Inside the dry hull we hang equipment on standard seats fixed to 4 mm steel plate, which must not be pierced: water at up to 1 bar is on the other side. One design is to serve the control box, the valves, the leak probes and the lead ballast.

Every seat's face lies 28 mm above the plate, because the leak probes reach down 25 mm from it. All the equipment comes with M8 screws or studs that reach at most 10.5 mm below the face. The leak probes stand on a hexagon 17 mm across flats, which needs a full seat. The worst load is a quarter of 45 kg of lead, on slopes up to 35°.

Bilge water may wet it. There are 17 in each robot, so 680 a year.

I make it a solid round of S355, turned from 22 mm bar and welded to the plate round its foot. The plate stays whole, and the load of some 110 N is trivial for that weld.

The diameter comes from the seat. A 17 mm hexagon is 19.6 across corners, and with a 1 mm chamfer the face is still 20 mm across. The length is the given 28 mm.

The M8 thread is 13 mm deep, so a screw reaching 10.5 never bottoms. The drill goes two pitches further, and its point ends about 10 mm above the plate. Drilling and tapping follow the welding of the hull, so that the holes match the equipment even where the plate has pulled. At 680 a year, one plain shape for every use keeps the lathe work to a facing, a chamfer and a cut-off.

CAD program (OpenSCAD, mm):

```openscad
// Mounting boss.

$fn = 96;

BOSS_D = 22;  // welded mounting bosses
BOSS_H = 28;

diameter = BOSS_D;
height = BOSS_H;
size = 8;
depth = 13;
pitch = 1.25;  // ISO 261
edge = 1;  // chamfer around the top
eps = 0.01;

// A drilled hole with its point, down from the origin.
module drill(diameter, depth) {
    rotate_extrude()
        polygon([
            [0, eps],
            [0, -depth - diameter / 2 / tan(59)],
            [diameter / 2, -depth],
            [diameter / 2, eps]
        ]);
}

// A blind tapped hole, drilled two pitches deeper than its thread.
module tap(size, depth, pitch) {
    translate([0, 0, -depth])
        cylinder(d = size, h = depth + eps);
    drill(round((size - pitch) * 10) / 10, depth + 2 * pitch);
}

difference() {
    rotate_extrude()
        polygon([
            [0, 0],
            [diameter / 2, 0],
            [diameter / 2, height - edge],
            [diameter / 2 - edge, height],
            [0, height]
        ]);
    translate([0, 0, height])
        tap(size, depth, pitch);
}
```
